One servo has to turn two steering cranks together in an amphibious model car, and this bar connects them. The cranks' pins are 60 mm apart, each a bush 4.5 mm in diameter and 3.2 mm long, clamped by a screw onto the crank's top face; the chassis plate lies 6 mm below those faces. The servo's rod ends in a ball whose stud has an M3 thread 6 mm long and a seat 4.5 mm under the ball's centre, and it acts 12 mm to one side of the bar's middle with up to 98 N in either direction: the servo's 1.27 N m on the 13 mm of lever that its horn has left at one full lock. The rod then rises from the ball at 12°, over the bar's longer span. Wet grit is normal, the cranks swing 39° each way, and one bar a year is enough.

Under the clamped bushes' heads there is 3.2 mm of height, so the bar is 3 mm thick and turns freely. For a single piece with a boss on one side I choose printed PA12, which also runs on brass bushes without grease.

The bar is 8.5 mm wide with round ends. Its longer span, from ball to far pin, is 42 mm. Pushed there, it would buckle at π² × 1,700 × (8.5 × 3³ / 12) / 42² = 182 N, against 98 N. The ball also stands 6 mm above the bar's middle. The tilted rod pushes or pulls along the bar with 98 × cos 12° = 96 N, and presses or lifts the ball with 98 × sin 12° = 20.4 N. The near pin takes 96 × 6 / 60 + 20.4 × 42 / 60 = 23.9 N, which bends the short span to 23.9 × 18 / 12.75 = 34 MPa; printed PA12 breaks at about 45 MPa. At the far pin the two work against each other and leave 9.6 - 6.1 = 3.5 N, so the longer span bends to only 3.5 × 42 / 12.75 = 12 MPa while it is pushed. The end holes are 4.7 mm for the 4.5 mm bushes.

Three millimetres would hold only half of the stud's thread. A boss 7.2 mm across therefore hangs 3 mm below the bar, and the full 6 mm screws into a 2.4 mm hole. It lies between the cranks and stays about 3 mm above the chassis plate.

The part in CadQuery (millimetres):

```python
"""Drag link."""

import cadquery as cq

KEEL_Y = 30
PIVOT_D = 7.2
BUSH_EYE = 4.7
POST_Y = KEEL_Y
STUD_THREAD = 6
DRAG_STUD_Y = -12
DRAG_T = 3


def lever(length, d, t):
    """A flat arm with round ends."""
    return cq.Workplane("XY").slot2D(length + d, d, 90).extrude(t)


link = (
    lever(2 * POST_Y, 8.5, DRAG_T)
    .faces(">Z")
    .workplane(origin=(0, 0, 0))
    .pushPoints([(0, -POST_Y), (0, POST_Y)])
    .hole(BUSH_EYE)
)
stud = (
    cq.Workplane("XY", origin=(0, DRAG_STUD_Y, DRAG_T - STUD_THREAD))
    .circle(PIVOT_D / 2)
    .extrude(STUD_THREAD - DRAG_T)
)
link = (
    link.union(stud)
    .faces(">Z")
    .workplane(origin=(0, DRAG_STUD_Y, 0))
    .hole(2.4)
)

result = link
```
